One driven wheel of a mobile robot hangs on this axle. z = 0 is the wheel's middle, positive outward.

- **Hub:** bore Ø12 from z = −24 to 8, with a keyway for a 4 × 4 × 22 key whose roof is 7.8 mm from the axis. At z = 8 its recess has a floor. The wheel must come off from outside.
- **Bearings:** two, bore 12 and 6 wide, at z = −32.5 to −26.5 and −53.5 to −47.5. The axle enters them from the wheel's side and must not shift either way.
- **Coupling:** Ø12 D-bore from z = −57 inward to −69, its flat 5.2 mm from the axis.

It is a mecanum wheel of Ø125, with rollers at 45°. At worst the whole robot rests on it: 560 N, which moves along the rollers between z = −13.4 and 13.4. Peak torque is 6.5 N m; through the rollers it also pushes the wheel along its axle, either way, with 6.5 N m / 62.5 mm = 104 N. Floors are wet. Make 200 a year.

Bending at the outer bearing, whose middle is at z = −29.5, decides the size: 560 N × 42.9 mm + 104 N × 62.5 mm = 30.5 N m, which is 180 MPa in a Ø12 shaft. Cold-drawn type 303 stainless yields at about 400 MPa and bears that, resists rust on wet floors and turns well from 16 mm bar. Annealed bar, which yields at 190 to 240 MPa, would leave too little margin.

Between z = −26.5 and −24 a Ø15 shoulder fills the space between bearing and hub. It stops the axle going inward and gives the wheel a face to be clamped on. Just behind the inner bearing a groove, Ø10 × 1.3, takes a retaining clip, which stops it coming out. Besides the push of 104 N, only torque passes there: 33 MPa at the peak.

The outer end stops 0.3 mm short of the hub's recess floor. A screw in its M4 thread, with a washer, therefore pulls on the hub and not on the axle. The keyseat is 2.5 mm deep. A flat milled from z = −57 to the end at −68 drives through the coupling.

CAD program (FreeCAD, mm):

```python
"""Axle."""

import math
import FreeCAD as App
import Part
from FreeCAD import Vector

X = Vector(1, 0, 0)
Z = Vector(0, 0, 1)
PITCH = {4: 0.7}  # thread pitches
PLAY, LEAD_IN, DRILL_ANGLE = 0.04, 0.4, 140  # a spigot's clearance, the usual chamfer of a turned edge, the drills' point


def turned(profile):
    points = [Vector(r, 0, z) for r, z in profile]
    face = Part.Face(Part.makePolygon(points + points[:1]))
    return face.revolve(Vector(0, 0, 0), Z, 360)


def make_ring(bore, outside, width, z):
    ring = Part.makeCylinder(outside / 2, width, Vector(0, 0, z))
    return ring.cut(Part.makeCylinder(bore / 2, width, Vector(0, 0, z)))


WHEEL_HALF = 24
HUB_FLOOR = 8
AXLE_D = 12
AXLE_END = -68
AXLE_FLAT = 5.2
AXLE_FLANGE = (26.5, 1.5)
KEY_W = 4
KEY_LEN = 22
KEY_Z = -8
KEY_SUNK = 2.5
BLOCK_FROM = -52
BLOCK_TO = -28
CLIP_GROOVE = 10
CLIP_D = 20
CLIP_SLOT = 1.3
CLIP_Z = BLOCK_FROM - AXLE_FLANGE[1]
JAW_TO = -57

COLLAR_D = 15
COLLAR_FROM = BLOCK_TO + AXLE_FLANGE[1]
SPIGOT_D = AXLE_D - PLAY
AXLE_TOP = HUB_FLOOR - 0.3
AXLE_PROFILE = [
    (0, AXLE_END),
    (AXLE_D / 2 - LEAD_IN, AXLE_END),
    (AXLE_D / 2, AXLE_END + LEAD_IN),
    (AXLE_D / 2, COLLAR_FROM),
    (COLLAR_D / 2 - LEAD_IN, COLLAR_FROM),
    (COLLAR_D / 2, COLLAR_FROM + LEAD_IN),
    (COLLAR_D / 2, -WHEEL_HALF - LEAD_IN),
    (COLLAR_D / 2 - LEAD_IN, -WHEEL_HALF),
    (SPIGOT_D / 2, -WHEEL_HALF),
    (SPIGOT_D / 2, AXLE_TOP - LEAD_IN),
    (SPIGOT_D / 2 - LEAD_IN, AXLE_TOP),
    (0, AXLE_TOP),
]
TAP_D = 4
TAP_DEPTH = 8.5


def key_shape(height):
    x = AXLE_D / 2 - KEY_SUNK
    r = KEY_W / 2
    low, high = KEY_Z - KEY_LEN / 2, KEY_Z + KEY_LEN / 2
    a, b = Vector(x, -r, low + r), Vector(x, -r, high - r)
    c, d = Vector(x, r, high - r), Vector(x, r, low + r)
    outline = Part.Wire([
        Part.LineSegment(a, b).toShape(),
        Part.Arc(b, Vector(x, 0, high), c).toShape(),
        Part.LineSegment(c, d).toShape(),
        Part.Arc(d, Vector(x, 0, low), a).toShape(),
    ])
    return Part.Face(outline).extrude(X * height)


def tapped_hole(d, depth, top):
    """The threaded length at full diameter, then the pilot drill and its point."""
    core = d - PITCH[d]
    deep = depth + 2.5 * PITCH[d]
    point = core / 2 / math.tan(math.radians(DRILL_ANGLE / 2))
    return turned([
        (0, top),
        (d / 2, top),
        (d / 2, top - depth),
        (core / 2, top - depth),
        (core / 2, top - deep),
        (0, top - deep - point),
    ])


axle = turned(AXLE_PROFILE)
axle = axle.cut(key_shape(KEY_W))
axle = axle.cut(Part.makeBox(AXLE_D - AXLE_FLAT, 2 * AXLE_D, JAW_TO - AXLE_END, Vector(AXLE_FLAT, -AXLE_D, AXLE_END)))
axle = axle.cut(make_ring(CLIP_GROOVE, CLIP_D, CLIP_SLOT, CLIP_Z - CLIP_SLOT))
axle = axle.cut(tapped_hole(TAP_D, TAP_DEPTH, AXLE_TOP))

result = axle.removeSplitter()
Part.show(result)
```
